One side of a driven wheel is carried by the gearbox inside it. This part carries the other side, in a bearing in the fork's cheek.

Measured outward from the outer face of the wheel hub's web:
- The web is 8 mm thick with a 40 mm bore. The gearbox's own pilot fills 3.5 mm of that bore from the far side.
- Six M6 cap screws on a 50 mm circle pass through this part and the web into the gearbox.
- A 6205 bearing (25 x 52 x 15) lies between 16 and 31 mm; its inner ring turns with the wheel.
- The cheek's inner face is at 16 mm.
- A 10 mm brake shaft runs through the middle, 40 times faster than the wheel.
- Cornering and wheel load together put about 1.7 kN on the bearing. Drive torque doesn't pass through here.
- Needed: 120 a year.

Its task is to hold the bearing true to the hub, which makes it a turned part. C45 gives a firm journal, and blackening protects it without upsetting the fits.

A 39.97 mm pilot centres it in the web. It is 3.5 mm long, so it stays 1 mm short of the gearbox's pilot. The flange is 66 mm across and 6 mm thick. The screw heads on it end at 12 mm, 4 mm before the cheek.

A 31 mm shoulder brings the bearing to 16 mm, and the 25.016 mm journal is a light press fit in its ring. The 12 mm bore leaves 1 mm all round the brake shaft.

Strength isn't the issue. At the flange's root 1.7 kN x 17.5 mm = 30 N m gives about 10 MPa. The pilot is turned first, and the journal from it in soft jaws.

CAD program (FreeCAD, mm):

```python
"""Stub axle. z = 0 is the wheel's middle; the web's outer face lies at z = -24, and outward from it is -z."""

from math import cos, radians, sin

import FreeCAD as App
import Part
from FreeCAD import Vector

WEB_OUT = -24
HUB_PILOT = 40
HUB_PCD = 50
STUB_FLANGE = 6
STUB_PILOT = 3.5
STUB_BEARING = (25, 52, 15)  # 6205
CHEEK_Y = 40
SUN_D = 10
RING_PRESS = 0.016
CLEARANCE = {3: 3.4, 4: 4.5, 5: 5.5, 6: 6.6, 8: 9, 10: 11}


def polar(radius, angle):
    return radius * cos(radians(angle)), radius * sin(radians(angle))


def circle_of(count, diameter, first=0):
    return [polar(diameter / 2, first + 360 * k / count) for k in range(count)]


def holes(z, spots, diameter, depth):
    """Round holes from the height z down into the piece."""
    return [Part.makeCylinder(diameter / 2, depth, Vector(x, y, z - depth)) for x, y in spots]


def half_section(*corners):
    """The half section of a turned piece from (radius, z) or (radius, z, chamfer)."""
    points = []
    for before, corner, after in zip(corners[-1:] + corners[:-1], corners, corners[1:] + corners[:1]):
        here = Vector(corner[0], 0, corner[1])
        if corner[2:]:
            for other in (before, after):
                along = Vector(other[0], 0, other[1]) - here
                along.normalize()
                points.append(here + along * corner[2])
        else:
            points.append(here)
    return Part.Face(Part.makePolygon(points + points[:1]))


HUB_SCREWS = circle_of(6, HUB_PCD)

bore, pilot, journal = SUN_D / 2 + 1, HUB_PILOT / 2 - 0.015, (STUB_BEARING[0] + RING_PRESS) / 2
back, end = WEB_OUT - STUB_FLANGE, -CHEEK_Y - STUB_BEARING[2]
section = half_section((bore, end), (journal, end, 1), (journal, -CHEEK_Y), (journal + 3, -CHEEK_Y), (journal + 3, back), (33, back, 0.5),
                       (33, WEB_OUT), (pilot, WEB_OUT), (pilot, WEB_OUT + STUB_PILOT, 0.5), (bore, WEB_OUT + STUB_PILOT))
axle = section.revolve(Vector(0, 0, 0), Vector(0, 0, 1), 360)
axle = axle.cut(holes(WEB_OUT, HUB_SCREWS, CLEARANCE[6], STUB_FLANGE))

result = axle
Part.show(result)
```
